A small pizza paddle has a round steel blade and a grip; this part joins them. Distances are from the blade's centre, heights from its underside.

- Blade: stainless, 105 mm across, 1.5 mm thick, 94 g. Its steam holes reach out to 37.5 mm; beyond that it is solid.
- The pizza, 100 mm across and 150 g, covers the blade almost to its edge and should lie nearly flat.
- Grip: 12 mm thick, moulded in place. Its straight axis runs from 131 mm out and 58 mm high to 204 mm out and 111 mm high. It must not turn or pull off.
- The paddle is carried by the grip with the pizza on it, and lies in an oven at about 250 °C.
- It touches food and is washed.
- 200,000 a year.

Held at the grip, the load is 2.4 N (blade and pizza) on a lever of 131 mm, or 314 Nmm. A 3.5 mm round wire has a section modulus of 4.2 mm³, so it sees 75 MPa. Stainless 304 takes that easily, needs no coating near food and welds to the blade.

The wire is cut, flattened at both ends and bent once. At the blade, 10 mm is flattened to 1.4 mm thick and 6.9 mm wide, flush with the wire's underside. It starts 38 mm out, on solid metal beyond the holes, and gives a flat lap for spot welds. It also lifts the dough by only 1.4 mm, rising to about 2.4 mm at the dough's very edge. The wire is round again just before the blade's edge.

The bend is 56 mm out, beyond the blade. Its 36 degrees bring the wire onto the grip's axis, and its radius is 7 mm, two wire diameters. The tail runs about 47 mm into the grip, where the second flat keys it.

The model, in CadQuery:

```python
"""Rod."""

import math

import cadquery as cq

blade_t = 1.5
rod_d, rod_start, rod_flat, rod_knee, rod_bend, rod_rise, rod_length = 3.5, 38, 10, 56, 7, 36, 140
rod_z = blade_t + rod_d / 2
rod_slope = cq.Location((rod_knee, 0, rod_z), (0, 1, 0), -rod_rise)
end_length = rod_flat + 1.2 * rod_d


def rod_end(flush):
    """The wire's end hammered flat, from X = 0 to where it is round again."""
    flat = (
        cq.Sketch()
        .push([(0, -0.3 * rod_d * flush)])
        .rect(1.96 * rod_d, 0.4 * rod_d)
        .reset()
        .vertices()
        .fillet(0.05)
        .reset()
    )
    full = cq.Sketch().rect(rod_d, rod_d).vertices().fillet(rod_d / 2 - 0.05).reset()
    neck = (
        cq.Workplane("YZ")
        .placeSketch(
            flat.moved(cq.Location((0, 0, rod_flat))),
            full.moved(cq.Location((0, 0, end_length))),
        )
        .loft()
    )
    return cq.Workplane("YZ").placeSketch(flat).extrude(rod_flat).union(neck).val()


start = cq.Location((rod_start, 0, rod_z))
tail = rod_slope * cq.Location((rod_length, 0, 0), (0, 0, 1), 180)

# the bend's tangent points lie this far from the knee
setback = rod_bend * math.tan(math.radians(rod_rise / 2))
rise = math.radians(rod_rise)
path = (
    cq.Workplane("XZ")
    .moveTo(rod_start + end_length, rod_z)
    .lineTo(rod_knee - setback, rod_z)
    .tangentArcPoint((setback * (1 + math.cos(rise)), setback * math.sin(rise)))
    .polarLine(rod_length - end_length - setback, rod_rise)
    .wire()
)

rod = (
    cq.Workplane("YZ", origin=(rod_start + end_length, 0, rod_z))
    .circle(rod_d / 2)
    .sweep(path)
    .union(cq.Workplane(obj=rod_end(flush=True).moved(start)))
    .union(cq.Workplane(obj=rod_end(flush=False).moved(tail)))  # keys the grip
)

result = rod
```
